Fourteen M5 screws clamp a robot's cast aluminium base to its reducer, each with about 7 kN, and the casting should see no more than 120 MPa under them. The screws stand on a 100 mm circle at 22.5° pitch, with two neighbouring places left empty, and their heads bear on a milled face 116 mm across. A cable bundle comes out of the middle and leaves over the empty places, where it is 20 mm wide, centred on that direction, and lies 11.5 to 20.5 mm off the milled face; it must be tied down there, about 48 mm from the centre, because the cables beyond the joint twist.

Bare M5 heads would press too hard: 7,000 N on the 33 mm² between an 8.5 mm head and a 5.5 mm hole is 212 MPa. Under a 2 mm steel ring the load spreads to about 12.5 mm across, or 99 mm², and the pressure falls to about 71 MPa.

The ring is S355, 84 mm inside and 112 mm outside, so it stays within the milled face. It is laser cut, bent once and zinc plated.

The same sheet holds the harness. The ring is open over the two empty screw places, and at one side of the gap an 11 mm wide tab stands up 20.5 mm. Its face is 10 mm off the exit's centre line, so the 20 mm bundle lies against it and stays centred. A 4.6 × 2 mm slot ends 11.5 mm up, and the cable tie goes through it and over the tab's top, just round the bundle's height.

The model, in build123d:

```python
"""Bolt ring 32 hat."""

import math
from dataclasses import dataclass, replace
from build123d import *

PLATE_SPIGOT = 3
REDUCER_PILOT = 3
SHAFT_SEAL_T = 5
BEARING_SHOULDER = 2
WINDING_GAP = 2.5
HAT_COVER_T = 5
WAVE_SPRING_T = 2
SHEET_T = 1.5
BOLT_RING_T = 2
TIE_NOTCH = (1.5, 4.6)
CLEARANCE = {3: 3.4, 4: 4.5, 5: 5.5, 6: 6.6, 8: 9}


def polar(radius, degrees):
    return radius * math.cos(math.radians(degrees)), radius * math.sin(math.radians(degrees))


def circle_of(count, pcd, first=0):
    return [polar(pcd / 2, first + 360 * k / count) for k in range(count)]


@dataclass(frozen=True)
class Bolts:
    m: int
    length: int
    count: int
    pcd: float
    first: float = 0
    left_out: int = 0  # the last places of the circle

    @property
    def spots(self):
        return circle_of(self.count, self.pcd, self.first)[:self.count - self.left_out]


@dataclass(frozen=True)
class Drive:
    """One size of joint drive. z runs from the face that seats in the casting toward the output"""
    size: int
    flange_d: float  # reducer: bolting flange, length from its back to the output face, nose, rear pilot, output ring
    flange_t: float
    length: float
    nose_d: float
    pilot_d: float
    output_d: float
    race_d: float  # of the crossed rollers
    mount: Bolts
    keep: Bolts
    output: Bolts
    dowel: float
    web: float  # the driven link: thickness under the output screws, their steel ring, and its lip seal
    bolt_ring: tuple
    lip_seal: tuple
    ring: float  # the carrying link: length of the seat
    adapter_t: float  # motor housing
    seat_d: float
    tie: Bolts
    plate_t: float
    stator_d: float  # motor
    stator_length: float
    rotor_d: float
    rotor_bore: float
    lead_d: float
    bearing: tuple
    groove_d: float  # for the snap ring behind the fixed bearing
    flats: float
    encoder_seat: float
    encoder_d: float
    encoder: Bolts
    brake: tuple  # body diameter, length, flange thickness
    adapter_d: float  # the motor housing's flange
    spline_d: float  # the flexspline, and the width of the wave generator in it
    cam_t: float
    nose_lead: float  # what the ISO 6194-1 lead-in for the lip seal takes off the nose's diameter
    tube: tuple = None  # outside and inside diameter of the cable tube, and its seal's track
    track_d: float = None
    hat: bool = False  # the flexspline is bolted down by its brim, and the circular spline is the output

    def __post_init__(self):
        recess = self.adapter_t - REDUCER_PILOT - 0.5
        spring_seat = recess - SHAFT_SEAL_T - BEARING_SHOULDER
        bearing_front = spring_seat - WAVE_SPRING_T
        stator_front = bearing_front - self.bearing[2] - WINDING_GAP
        plate_front = stator_front - self.stator_length - WINDING_GAP
        can_end = plate_front - PLATE_SPIGOT
        shaft_tip = self.adapter_t + self.cam_t + 3
        cam_back = self.adapter_t + (self.flange_t + 1 if self.hat else -1)
        for name, value in dict(
            can_d=self.seat_d - 1, flange_z=self.adapter_t + self.flange_t, output_z=self.adapter_t + self.length,
            recess=recess, spring_seat=spring_seat, bearing_front=bearing_front, stator_front=stator_front, plate_front=plate_front, can_end=can_end,
            bearing_rear=plate_front - BEARING_SHOULDER - self.bearing[2], brake_front=can_end - self.plate_t, brake_back=can_end - self.plate_t - self.brake[1],
            wave_back=self.adapter_t - 1, wave_front=self.adapter_t - 1 + self.cam_t, shaft_tip=shaft_tip, tail_d=self.bearing[0] - 1, lead_radius=self.stator_d / 2 - 5.5,
            cam_back=cam_back, tube_seal_z=cam_back + self.cam_t / 2 if self.hat else shaft_tip + 5, name=f"{self.size} hat" if self.hat else self.size, mount_dowel_d=max(self.dowel, 4),
            keep_sink=self.adapter_t + self.flange_t - 1 - self.keep.length, bolt_face_d=self.bolt_ring[1] + 1,
            mount_dowel=polar(self.mount.pcd / 2, self.keep.first + 2 * 360 / self.mount.count),
            output_dowel=polar(self.output.pcd / 2, self.output.first - (self.output.left_out + 1) * 180 / self.output.count),
        ).items():
            object.__setattr__(self, name, value)


LARGE = Drive(32, 138, 12, 57, 113, 90, 80, 96, Bolts(6, 30, 12, 125, 15), Bolts(3, 16, 2, 125), Bolts(8, 25, 12, 64, 135, 2), 5, 10, (48, 80), (128, 7), 20,
              8, 100, Bolts(3, 20, 6, 92, 30), 9, 85, 48, 52, 38, 5, (30, 42, 7), 28.6, 27, 26, 60, Bolts(3, 12, 3, 50, 90), (84, 20, 4), 135, 80, 12, 5.5, (22, 20), 25)
MEDIUM = Drive(25, 107, 10, 46, 86, 67, 63, 72, Bolts(5, 25, 10, 96, 18), Bolts(3, 16, 2, 96), Bolts(6, 20, 12, 50, 135, 2), 4, 8, (38, 62), (98, 6), 16,
               7, 83, Bolts(3, 20, 6, 75, 30), 9, 69, 30, 42, 32, 4, (25, 37, 7), 23.9, 22.5, 22, 60, Bolts(3, 12, 3, 50, 90), (68, 19, 4), 107, 63, 10, 4.5, (18, 16), 20)
HAT = replace(LARGE, hat=True, flange_d=142, adapter_d=142, flange_t=27, length=42 + HAT_COVER_T, pilot_d=118, output_d=110, race_d=111,
              mount=Bolts(5, 45, 12, 132, 15), keep=Bolts(3, 30, 2, 132), output=Bolts(5, 25, 16, 100, 123.75, 2), bolt_ring=(84, 112))


def outline(points, plane=Plane.XZ):
    """A closed sketch through the points; a third number rounds that corner."""
    with BuildSketch() as sketch:
        Polygon(*[p[:2] for p in points], align=None)
        for x, y, *radius in points:
            if radius:
                fillet(sketch.vertices().sort_by_distance((x, y, 0))[0], radius[0])
    return plane * sketch.sketch


@dataclass(frozen=True)
class Tab:
    """A tab bent square to its sheet, with an inside radius of one thickness. Its outer face lies at y and looks along way; heights run from the sheet's far side."""
    x: float
    y: float
    way: int
    up: int
    width: float
    height: float
    cuts: tuple  # windows and notches: offset along x, height, width, length
    t: float = SHEET_T

    @property
    def root(self):
        return self.y - 2 * self.t * self.way

    def z(self, height):
        return height if self.up > 0 else self.t - height


def tab_necks(tabs, length):
    """The flat strips that lead up to the bends."""
    for tab in tabs:
        with Locations((tab.x, tab.root - tab.way * length / 2)):
            Rectangle(tab.width, length)


RING_CLOCK, RING_SLOT = 90, 2
RING_TABS = {**dict.fromkeys((HAT, LARGE), (-10, 11.5, 20.5)), MEDIUM: (-5, 10, 18)}  # its y, and the heights that the tie goes round


def ring_tab(d):
    """Stands beside the harness; the tie goes through its slot and over its top."""
    (inside, outside), (y, low, high) = d.bolt_ring, RING_TABS[d]
    end = math.floor(math.sqrt((outside / 2) ** 2 - (y - 3 * BOLT_RING_T) ** 2))
    return Tab((inside / 2 + end) / 2, y, 1, 1, end - inside / 2, high, ((0, low - RING_SLOT / 2, TIE_NOTCH[1], RING_SLOT),), BOLT_RING_T)


def bolt_ring_foot(d):
    """The harness leaves along +x of the ring."""
    inside, outside = d.bolt_ring
    with BuildSketch() as foot:
        Circle(outside / 2)
        Circle(inside / 2, mode=Mode.SUBTRACT)
        if d.tube:
            tab, gap_end = ring_tab(d), d.output.first - RING_CLOCK - 180 / d.output.count + 2
            Polygon((0, 0), (0, tab.root - 1), (outside, tab.root - 1), polar(1.5 * outside, gap_end), align=None, mode=Mode.SUBTRACT)
            tab_necks([tab], 2)
        with Locations(*[Rot(0, 0, -RING_CLOCK) * Pos(*spot) for spot in d.output.spots]):
            Circle(CLEARANCE[d.output.m] / 2, mode=Mode.SUBTRACT)
    return foot.sketch


foot = bolt_ring_foot(HAT)
tabs = [ring_tab(HAT)]

with BuildPart() as sheet:
    extrude(foot, tabs[0].t, dir=(0, 0, 1))
    for tab in tabs:
        inner, start = tab.y - tab.way * tab.t, tab.root - tab.way
        section = [(start, tab.z(0)), (tab.y, tab.z(0), 2 * tab.t), (tab.y, tab.z(tab.height)), (inner, tab.z(tab.height)), (inner, tab.z(tab.t), tab.t), (start, tab.z(tab.t))]
        extrude(outline(section, Plane.YZ.offset(tab.x)), tab.width / 2, both=True)
        for x, height, width, length in tab.cuts:
            with Locations((tab.x + x, (tab.y + inner) / 2, tab.z(height))):
                Box(width, tab.t, length, mode=Mode.SUBTRACT)

result = sheet.part
```
